A stainless tank stores vacuum for a slab lifter, down to 85 kPa below atmosphere. Two fittings screw into its front wall: an elbow toward the ejector, and a vacuum switch. The wall is too thin to hold their threads, so each needs a port of its own.

The wall is flat, 3 mm thick, with an 18 mm hole for each port. Measured from the hole's centre, the flat ends 12 mm above, where the tank's corner begins. The next port is 70 mm to the side.

Both fittings have a G1/4 male thread, 8 mm long, and a hexagon of 17 mm across flats that seals against the port's face. The joint to the tank must be airtight and stand the tightening of the fittings. Damp air and some water pass through. Two per tank make 300 a year.

G1/4 has a pitch of 1.337 mm, so a 3 mm wall would hold little more than two turns. A welded boss gives the fitting's full 8 mm, about six turns. It is 304, like the tank, so it welds without a filler problem and does not rust inside.

The boss is 22 mm in diameter and stands 12 mm out from the wall. That covers the corners of a 17 mm hexagon, 19.6 mm across, and stays within the 12 mm of flat above the centre. Round the thread it leaves 4.4 mm of metal.

A spigot of 17.8 mm, 3 long, centres it in the wall's hole and ends flush inside. The shoulder lies on the outside, so the outer air presses it onto the wall, with about π/4 x 18² x 0.085 = 22 N. The thread runs right through.

Spigot and core hole are turned from bar; then the piece is turned round for the sealing face and the thread.

The part in FreeCAD (millimetres):

```python
"""Tank boss. z points straight out of the tank's front wall; the origin is the hole's centre on the wall's outer face."""

import FreeCAD as App
import Part
from FreeCAD import Vector

TANK_WALL = 3
BOSS_D, BOSS_L, BOSS_SPIGOT = 22, 12, 18
G14 = (13.16, 1.337)
EDGE_BREAK = 0.5

boss = Part.makeCylinder(BOSS_D / 2, BOSS_L)
top_edges = [e for e in boss.Edges if abs(e.CenterOfMass.z - BOSS_L) < 1e-6]
boss = boss.makeChamfer(EDGE_BREAK, top_edges)

spigot = Part.makeCylinder(BOSS_SPIGOT / 2 - 0.1, TANK_WALL, Vector(0, 0, -TANK_WALL))
part = boss.fuse(spigot).removeSplitter()

hole = Part.makeCylinder(G14[0] / 2, TANK_WALL + BOSS_L + 2, Vector(0, 0, -TANK_WALL - 1))  # G1/4
part = part.cut(hole)

result = part
Part.show(result)
```
